Please design the leg that joins the right rear castor of a wheeled medical stand to its base plate. We need 150 a year.

Datum: the castor's stem axis at the leg's underside, x to the rear, y outward. The castor has an M16 stem 17 mm long. A cap 51 mm across and 1 mm thick covers the stem from above and must lie flush.

The base plate is 20 mm thick, and the leg must be flush with both its faces. Its edge runs from (-64, -94) to (-133, -43). Behind that edge its underside has a pocket 9 mm deep, from x = -125.2 to -71.8 and in to y = -120.2. Its inner corners have a radius of 8.2 mm, and its sides flare into the edge with a radius of 3 mm. M8 screws come up through the pocket at (-95, -108), (-115, -94) and (-107, -72).

Worst load: 290 N upward at the wheel, whose contact can swing 32 mm from the stem. The leg is seen, and wiped with disinfectant.

The pocket settles the joint: a 9 mm tongue under the base plate, with three 9 mm holes for the M8 screws, and the full 20 mm outside the edge. The leg is milled from 6061-T6 plate and powder coated, with the tongue's top, the face that butts against the base plate, the M16 thread and, on the underside, the seats of the screw heads and of the castor masked.

The weakest section is the tongue at the hole nearest the edge, 121.5 mm from the stem. With the wheel swung outward, 290 N x 153.5 mm = 44,500 N mm. The section is 57 mm wide net and 9 mm thick, so the stress is about 58 MPa, well below the alloy's yield of some 275 MPa.

Farther out the leg has strength to spare, so a window from 35 to 74 mm from the stem lightens it and leaves 13 mm rails. The end is round, R36, about the M16 thread, which leaves ample metal round the cap's recess, 51.3 mm across and 1 mm deep. Outer edges are rounded 3 mm and the window's top edge is chamfered 2 mm for wiping.

The model, in build123d:

```python
"""Right rear leg.

Places are given from a point on the base plate 177 ahead of the castor's stem and 156 inward, x to the rear and y outward.
The finished leg has its origin on the stem, at the underside, with x toward the base plate.
"""

from functools import cache
from math import acos, atan2, cos, degrees, dist, radians, sin, tan
from build123d import *

CASTOR_STEM = 16
REAR_CASTOR = (177, 156)
LEG_T, LEG_TIP_R, LEG_EDGE_R, LEG_RAIL, WINDOW_R = 20, 36, 3, 13, 6
FRONT_ROOT, REAR_ROOT = ((-111, 113), (-129, 22)), ((113, 62), (44, 113))
REAR_WINDOWS = ((35, 74),)
CAP_D, CAP_T = 51, 1
TONGUE_T, FIT = 9, 0.2  # half laps under the base plate
REAR_TONGUE = ((52, 120), (105, 120), (105, 36, 8), (52, 36, 8))
REAR_POST = (82, 48)
LEG_BOLTS = {"front": ((-106, 42), (-66, 32)), "rear": ((62, 62), (70, 84))}
INLAY_PLAY = 0.15
CLEAR = {1.6: 1.8, 2.5: 2.9, 3: 3.4, 4: 4.5, 5: 5.5, 6: 6.6, 8: 9}
DOWN = (0, 0, -1)
LOW = (Align.CENTER, Align.CENTER, Align.MIN)
CUT = Mode.SUBTRACT
RIGHT = 1


def polar(r, angle, about=(0, 0)):
    return about[0] + r * cos(radians(angle)), about[1] + r * sin(radians(angle))


def on(point, way):
    return Plane(point, z_dir=way).location


def outline(*corners):
    """A closed outline through corners (u, v) or (u, v, radius)."""
    with BuildSketch() as sketch:
        Polygon(*[c[:2] for c in corners], align=None)
        for u, v, r in (c for c in corners if len(c) == 3):
            fillet(sketch.vertices().sort_by_distance((u, v, 0))[0], r)
    return sketch.sketch


def disc(at, r):
    with BuildSketch() as sketch:
        with Locations(at):
            Circle(r)
    return sketch.sketch


def grown(sketch, by, kind=Kind.ARC):
    return Sketch([Face(sketch.face().outer_wire().offset_2d(by, kind))])


def rounded(sketch, r, where=lambda corner: True):
    """The sketch with some or all of its corners rounded."""
    face = sketch.face()
    return Sketch([face.fillet_2d(r, [v for v in face.vertices() if where(Vector(v))])])


def tangent(point, centre, r, hand):
    """Where a line from point touches the circle, on its left (1) or right (-1) as seen from the centre."""
    return polar(r, degrees(atan2(point[1] - centre[1], point[0] - centre[0]) + hand * acos(r / dist(point, centre))), centre)


def prism(sketch, start, end, plane=Plane.XY, mode=Mode.ADD):
    extrude(plane.offset(start) * sketch, amount=end - start, dir=plane.z_dir, mode=mode)


def drill(places, d, depth, way=DOWN):
    with Locations(*[on(p, way) for p in places]):
        Cylinder(d / 2, depth, align=LOW, mode=CUT)


def at_z(places, z):
    return [(x, y, z) for x, y in places]


def level(part, axis, value):
    """The edges that lie in one plane."""
    return [e for e in part.edges() if all(abs(tuple(e @ t)["XYZ".index(axis)] - value) < 1e-4 for t in (0, 0.3, 0.6))]


def base_outline():
    (front_x, half), (rear_x, rear_y), (side_x, _) = FRONT_ROOT[0], *REAR_ROOT
    return outline((-133, 0, 100), (front_x, -half), (side_x, -half), (rear_x, -rear_y), (rear_x, rear_y), (side_x, half), (front_x, half))


def leg_place(castor, root, side=RIGHT):
    """Origin on the castor's stem, x toward the base plate."""
    middle = Vector(*root[0]) / 2 + Vector(*root[1]) / 2 - Vector(*castor)
    return Pos(castor[0], side * castor[1]) * Rot(0, 0, side * degrees(atan2(middle.Y, middle.X)))


def leg_outline(castor, root):
    touch = tangent(root[0], castor, LEG_TIP_R, 1), tangent(root[1], castor, LEG_TIP_R, -1)
    beyond = [tuple(r + (r - t) / 8 for r, t in zip(*pair)) for pair in zip(root, touch)]
    return disc(castor, LEG_TIP_R) + outline(touch[0], beyond[0], beyond[1], touch[1])


def lap_outline(tongue):
    """A leg's tongue, blended into the face that butts against the base plate."""
    base, sides = grown(base_outline(), FIT, Kind.INTERSECTION), outline(*tongue).face().outer_wire()
    return rounded(grown(outline(*tongue), 12) - base + outline(*tongue), 3.2, lambda v: sides.distance_to(v) < 1e-3 and base.face().outer_wire().distance_to(v) < 1e-3) & base


def leg(castor, root, windows, skew, tongue, bolts):
    """A right-hand leg, under side on z = 0."""
    own, lean = leg_place(castor, root).inverse(), 60 * tan(radians(skew))
    plan = own * leg_outline(castor, root)
    with BuildPart() as piece:
        prism(plan, 0, LEG_T)
        fillet([e for z in (0, LEG_T) for e in level(piece, "Z", z) if e.distance_to((0, 0, z)) < LEG_TIP_R + 1], LEG_EDGE_R)
        for near, far in windows:
            rungs = outline((near + lean * (near > 40), -60), (far + lean, -60), (far - lean, 60), (near - lean * (near > 40), 60))
            prism(rounded(rungs & grown(plan, -LEG_RAIL), WINDOW_R), 0, LEG_T, mode=CUT)
        chamfer([e for w in piece.faces().filter_by(Plane.XY).sort_by(Axis.Z)[-1].inner_wires() for e in w.edges()], 2)
        prism(own * grown(base_outline(), FIT, Kind.INTERSECTION), 0, LEG_T, mode=CUT)
        prism(own * lap_outline(tongue), 0, TONGUE_T)
        drill([(0, 0, LEG_T)], CAP_D + 2 * INLAY_PLAY, CAP_T)
        drill([(0, 0, LEG_T)], CASTOR_STEM, LEG_T)
        drill([(own * Pos(p)).position for p in at_z(bolts, TONGUE_T)], CLEAR[8], TONGUE_T)
    return piece.part


@cache
def make_right_rear_leg():
    return leg(REAR_CASTOR, REAR_ROOT, REAR_WINDOWS, 0, REAR_TONGUE, [REAR_POST, *LEG_BOLTS["rear"]])


result = make_right_rear_leg()
```
